Please design the thumb button for an angle lock on a pressure-washer coupler. It sits on a plunger's stem and also shields the barrel's end. Take the stem's outer end as datum and measure inward.

The stem's end is 7.14 mm in diameter. A barb of 7.94 mm, with a lead-in cone from 5.3 to 6 mm, has its locking face at 6.6 mm, and behind it a 7.14 mm groove runs to 8.2 mm.

The barrel's end face lies at 11.2 mm with the button at rest. From there the barrel is 20.4 mm in diameter up to a shoulder at 17.2 mm, beyond which it is 24.5 mm. Pressing moves the button 3 mm toward the barrel, and nothing may touch.

A wet, gloved thumb pushes with about 16 N, or 25 N near the edge. The button goes on once, by hand, and must stay on. We need 20,000 a year.

At this volume a mould pays, so the button is one chromed ABS moulding with its fastening built in.

Two opposite fingers end in eyes that spring over the stem's barb by 0.3 mm. The eyes hold square, because this joint should not come off. Two plain fingers centre the button. A ring inside the dome rests on the stem's end and takes the thumb's force, so the snaps rest unstrained.

The 15.5 mm height gives the fingers length to bend. Their tips end 8 mm from the stem's end, which leaves 0.2 mm to the barrel when pressed. The rim reaches 13.6 mm and then clears the shoulder by 0.6 mm. The skirt is 23 mm outside and 21 mm inside, loose over the barrel.

Two side slides form the eyes through windows in the skirt, 3.4 by 1.7 mm, so nothing has to be stripped off the core. The windows also drain the button, but can let grit in.

CAD program (CadQuery, mm):

```python
"""Button. z = 0 is its rim and z points out to the dome; the stem's end, the brief's datum, lies at z = 13.6."""

import math
import cadquery as cq

GUIDE_D = 8
SHAFT_D = GUIDE_D - 0.06
FRONT_SEAT_D = 20.6
CAP_D, CAP_H, DOME_H, CAP_WALL, CAP_R, CAP_DRAFT = 23, 15.5, 2.8, 1.5, 1.2, 0.6
CAP_BORE = FRONT_SEAT_D + 0.4
FINGER_W = 4
FINGER_T = 1
BARB = 0.3
EYE_T, EYE_RIM = 1.1, 1.2  # the button's snap fingers end in an eye, which takes a barb on the plunger's stem
LEDGE_Z, BUTTON_FINGER_L = CAP_H - 1.9, 8  # the plunger's stem bears on the ledge
BUTTON_WINDOW = (3.4, LEDGE_Z - BUTTON_FINGER_L + EYE_RIM)
WINDOW_H = 1.7


def tan(degrees):
    return math.tan(math.radians(degrees))


def dome(wall):
    """The outside of the button, or with wall the room in it."""
    edge = CAP_D / 2 - (CAP_H - DOME_H) * tan(CAP_DRAFT)
    crown = (edge**2 + DOME_H**2) / (2 * DOME_H)
    rim = CAP_BORE / 2 if wall else CAP_D / 2
    top = CAP_H + 1  # clear of the crown
    ball = cq.Workplane("XY", origin=(0, 0, CAP_H - crown)).sphere(crown - wall)
    return (
        cq.Workplane("XZ")
        .polyline([(0, 0), (rim, 0), (rim - top * tan(CAP_DRAFT), top), (0, top)])
        .close()
        .revolve(360, (0, 0, 0), (0, 1, 0))
        .intersect(ball)
        .edges(cq.selectors.RadiusNthSelector(0))
        .fillet(0.3 if wall else CAP_R)
    )


def fingers(face, thick, width, tip, turn):
    """Two opposite flat fingers that hang from the dome, with draft. Their sizes hold at the tip."""
    grow = 2 * (CAP_H - tip) * tan(CAP_DRAFT)
    finger = (
        cq.Workplane("XY", origin=(face + thick / 2, 0, tip))
        .rect(thick, width)
        .workplane(offset=CAP_H - tip)
        .rect(thick + grow, width + grow)
        .loft(ruled=True)
        .rotate((0, 0, 0), (0, 0, 1), turn)
    )
    pair = finger.union(finger.rotate((0, 0, 0), (0, 0, 1), 180))
    return pair.intersect(dome(CAP_WALL / 2))


def windows(width, sill):
    """The way of the mould's two side slides."""
    return cq.Workplane("XY", origin=(0, 0, sill)).box(
        width, 3 * CAP_D, WINDOW_H, centered=(True, True, False)
    )


def make_tube(outer, inner, length):
    return cq.Workplane("XY").circle(outer / 2).circle(inner / 2).extrude(length)


width, sill = BUTTON_WINDOW
face = SHAFT_D / 2 - BARB
button = (
    dome(0)
    .cut(dome(CAP_WALL))
    .union(fingers(face, EYE_T, width + 2 * EYE_RIM, sill - EYE_RIM, 90))  # snap fingers; the windows make their eyes
    .cut(windows(width, sill))
    .union(fingers(face, FINGER_T, FINGER_W, sill + WINDOW_H, 0))  # these centre it on the stem's end
    .union(make_tube(SHAFT_D + FINGER_T, SHAFT_D - 3, CAP_WALL / 2).translate((0, 0, LEDGE_Z)))
)

result = button
```
